The rear end of a small servo motor needs a part that closes the frame, carries the rear bearing and seats the encoder. Depths are from its joint with the frame, positive to the rear.

- Frame: 38 mm square, 35 mm bore, four M3 on a 45 mm circle at the corners. An O-ring of 1 mm cord seals the bore.
- Bearing 19 x 6, from -3.2 to 2.8, clamped from the front by a plate with three M2 threads on a 24.4 mm circle at 30, 150 and 270 degrees.
- A circlip 11.1 mm across turns behind the bearing.
- Encoder base: seat at 6.5, centred in a 12.4 mm bore, two M2 on a 25.6 mm circle at 0 and 180 degrees.
- Encoder cover: seat at 5, O-ring of 32 mm bore, four M2 at 10.2 by 16.6 mm from the axis, repeated each quarter turn.
- Bearing load: 28 N radial, 83 N inward, 33 N outward.
- 100,000 a year; IP65.

Bearing and encoder must share one axis, so the bearing's seat and the bore that centres the encoder are turned in one holding, together with the spigot. The blank is die cast in A380, with sides that lean 2 degrees.

The spigot is 34.96 mm across and 3 mm long. Its groove squeezes the O-ring's cord from 1 to 0.8 mm. The bearing stands 0.2 mm proud of the spigot's end, so the clamping plate always meets the ring and never the casting first.

Three cast pockets between spigot and bearing boss save metal, and the ribs between them take the clamp screws. Those screws come from behind. Their heads are countersunk, because the encoder base sits over them.

A round pad, 32 mm across and 1.5 mm high, gives the encoder a turned face and centres the cover's O-ring. The 12.4 mm bore clears the circlip.

CAD program (FreeCAD, mm):

```python
"""Rear shield. Its bearing stands 0.2 proud of the spigot's end, so that the retainer always clamps the ring."""

import FreeCAD as App
import Part
from FreeCAD import Vector
from math import cos, radians, sin, tan

LEAD_IN = 0.3
DRAFT = 1
CORE_DRAFT = 4
BODY, BODY_R, FRAME_L = 38, 2.5, 63
TIE_PCD = 45
M2_CLEAR = 2.4
M3_CLEAR = 3.4
REAR_BEARING = (6, 19, 6, 10.2)
REAR_BEARING_Z = 59.8
SEAT_PLAY = 0.01
RETAINER_PCD = 24.4
STATOR_D = 35
SHIELD_T = 5
SPIGOT_D, SPIGOT_H, SPIGOT_IN_R = 34.96, 3, 15.2
RING_SQUEEZED = 0.8
RING_GROOVE_W = 1.3
RING_GROOVE_AT = 1.55
SHIELD_WELL_H, REAR_BOSS_R, SHIELD_RIB_W = 2.5, 11.2, 4.6
PAD_D, PAD_H, SHIELD_BORE, SINK_D = 32, 1.5, 12.4, 4.5  # seat of the encoder and pilot of its cover
BASE_PCD = 25.6
COVER_SCREW_AT = (10.2, 16.6)
Z = Vector(0, 0, 1)


def slope(degrees):
    return tan(radians(degrees))


def polar(radius, degrees):
    return radius * cos(radians(degrees)), radius * sin(radians(degrees))


def turned(x, y, degrees):
    return x * cos(radians(degrees)) - y * sin(radians(degrees)), x * sin(radians(degrees)) + y * cos(radians(degrees))


TIE_HOLES = [polar(TIE_PCD / 2, a) for a in range(45, 360, 90)]
COVER_HOLES = [turned(*COVER_SCREW_AT, a) for a in range(0, 360, 90)]
RETAINER_HOLES = [polar(RETAINER_PCD / 2, a) for a in range(30, 360, 120)]
BASE_HOLES = [polar(BASE_PCD / 2, a) for a in (0, 180)]


def rounded_square(side, radius, z):
    """A closed square wire with rounded corners, centred on the z axis."""
    h, c = side / 2, side / 2 - radius
    edges = []
    for a in range(0, 360, 90):
        start, end = turned(h, -c, a), turned(h, c, a)
        edges.append(Part.makeLine(Vector(*start, z), Vector(*end, z)))
        edges.append(Part.makeCircle(radius, Vector(*turned(c, c, a), z), Z, a, a + 90))
    return Part.Wire(edges)


def revolved(*points):
    """A closed outline of (radius, z) points, revolved about z."""
    outline = [Vector(r, 0, z) for r, z in points]
    face = Part.Face(Part.makePolygon(outline + outline[:1]))
    return face.revolve(Vector(0, 0, 0), Z, 360)


def shield_well():
    """The three cast pockets between the shield's spigot and its bearing boss; the ribs between them take the retainer's screws."""
    depth = SPIGOT_H + SHIELD_WELL_H + 1
    lean = depth * slope(CORE_DRAFT)
    low = SHIELD_WELL_H - depth
    base = Vector(0, 0, low)
    well = Part.makeCone(SPIGOT_IN_R, SPIGOT_IN_R - lean, depth, base)
    well = well.cut(Part.makeCone(REAR_BOSS_R, REAR_BOSS_R + lean, depth, base))
    for x, y in RETAINER_HOLES:
        out = Vector(x, y, 0).normalize()
        side = Vector(y, -x, 0).normalize()
        narrow, wide = side * (SHIELD_RIB_W / 2), side * (SHIELD_RIB_W / 2 + lean)
        roof = Vector(0, 0, SHIELD_WELL_H)
        section = Part.makePolygon([base - narrow, base + narrow, roof + wide, roof - wide, base - narrow])
        well = well.cut(Part.Face(section).extrude(out * (BODY / 2)))
    return well


spigot, root, seat = SPIGOT_D / 2, STATOR_D / 2 - RING_SQUEEZED, (REAR_BEARING[1] + SEAT_PLAY) / 2
groove = [-RING_GROOVE_AT - RING_GROOVE_W / 2, -RING_GROOVE_AT + RING_GROOVE_W / 2]
shoulder, top = REAR_BEARING_Z + REAR_BEARING[2] - FRAME_L, SHIELD_T + PAD_H

inset = SHIELD_T * slope(2 * DRAFT)
shield = Part.makeLoft([
    rounded_square(BODY, BODY_R, 0),
    rounded_square(BODY - 2 * inset, BODY_R - inset, SHIELD_T)], True, True)
shield = shield.fuse(revolved(
    (0, -SPIGOT_H), (spigot - LEAD_IN, -SPIGOT_H), (spigot, LEAD_IN - SPIGOT_H), (spigot, groove[0]), (root, groove[0]), (root, groove[1]), (spigot, groove[1]),
    (spigot, 0), (PAD_D / 2, 0), (PAD_D / 2, top - LEAD_IN), (PAD_D / 2 - LEAD_IN, top), (0, top))).removeSplitter()
shield = shield.cut(shield_well())
shield = shield.cut(revolved(
    (0, -SPIGOT_H), (seat + LEAD_IN, -SPIGOT_H), (seat, LEAD_IN - SPIGOT_H), (seat, shoulder),
    (SHIELD_BORE / 2, shoulder), (SHIELD_BORE / 2, top - LEAD_IN), (SHIELD_BORE / 2 + LEAD_IN, top), (0, top)))
for x, y in TIE_HOLES:
    shield = shield.cut(Part.makeCylinder(M3_CLEAR / 2, top, Vector(x, y, 0)))
for x, y in COVER_HOLES + BASE_HOLES:
    shield = shield.cut(Part.makeCylinder(2 / 2, top, Vector(x, y, 0)))
for x, y in RETAINER_HOLES:
    shield = shield.cut(Part.makeCylinder(M2_CLEAR / 2, top + SPIGOT_H + 2, Vector(x, y, -SPIGOT_H - 1)))
    # 90 degree countersink
    shield = shield.cut(Part.makeCone(SINK_D / 2, 0, SINK_D / 2, Vector(x, y, top), Vector(0, 0, -1)))

result = shield.removeSplitter()
Part.show(result)
```
